Design the lever through which a pushrod swings a finger linkage by 61°. It turns on a fixed 3 mm pin at the datum (0, 0) and drives another link by a 3 mm pin at (23.5, 0). The rod's ball is clamped on its outer face at (12.1, −7.0) by an M3 screw, and has a flange 6.5 mm across. The pins' plain shoulders are 10 mm long; the neighbours behind take 5.1 mm of that, and 0.2 mm must stay free. A parallel bar in the same layer has its edge at y 3.85 when the finger is straight. The lever must touch that bar as a stop between 1 and 2° further, where the edge has come to y 3.46 and 3.07. The rod's force reaches 63 N and the torque 0.66 N m. Use is dry and indoors, and 100 levers are needed a year.

Stiffness in one plane is what counts, so this is a flat PLA print with its layers in the plane of the load. The pins leave exactly 4.7 mm for its thickness.

A width of 6.6 mm puts the edge at y 3.3. That clears the parallel bar by 0.55 mm with the finger straight, and meets it about 1.4° later, as the stop requires. On the lug the same width leaves a flat 6.0 mm across inside the chamfer, so the ball's flange overhangs it by 0.25 mm.

The lug is joined to the bar by a solid web. Beyond it the bar alone takes the torque: 0.66 N m at 23.5 mm is 28 N, and 28 N × 8.9 mm on 34 mm³ gives about 7 MPa, against some 45 for printed PLA. The pivot holes are reamed to 3.03 mm to run on their pins, and the ball screw's to 3.1 mm. The holes have a lead-in only on the side where the screws enter; the inner rims stay square and bear.

The model, in CadQuery:

```python
"""Drive rocker."""

import math
import cadquery as cq

PITCH = 23.5                    # between the holes of a bar
BAR_W, BAR_T = 6.6, 4.7
EDGE = 0.3                      # chamfer on printed edges
PIVOT_D = 3.03                  # reamed H7 in both layers and greased: 0.03 to 0.065 of play
BALL_HOLE = 3.1                 # reamed, for the M3 screw of a pivot ball
DRIVE_LUG = (14, -30)           # radius, and angle from the bar


def polar(radius, angle):
    return radius * math.cos(math.radians(angle)), radius * math.sin(math.radians(angle))


lug = polar(*DRIVE_LUG)
root = 10.5

lug_arm = (
    cq.Workplane("XY")
    .polyline([(0, 0), lug, (root, 0)])
    .close()
    .offset2D(BAR_W / 2, "arc")
    .extrude(BAR_T)
)
bar = (
    cq.Workplane("XY")
    .center(PITCH / 2, 0)
    .slot2D(PITCH + BAR_W, BAR_W)
    .extrude(BAR_T)
    .union(lug_arm)
    .faces("<Z or >Z")
    .edges()
    .chamfer(EDGE)
)

# Of each pivot hole the upper rim, where its screw enters, takes a lead-in; the other rim stays square, and bears.
bar = (
    bar.faces(">Z")
    .workplane(origin=(0, 0, 0))
    .pushPoints([(0, 0), (PITCH, 0)])
    .cskHole(PIVOT_D, PIVOT_D + 2 * EDGE, 90)
)
bar = (
    bar.faces(">Z")
    .workplane(origin=(0, 0, 0))
    .pushPoints([lug])
    .cskHole(BALL_HOLE, BALL_HOLE + 2 * EDGE, 90)
)

result = bar
```
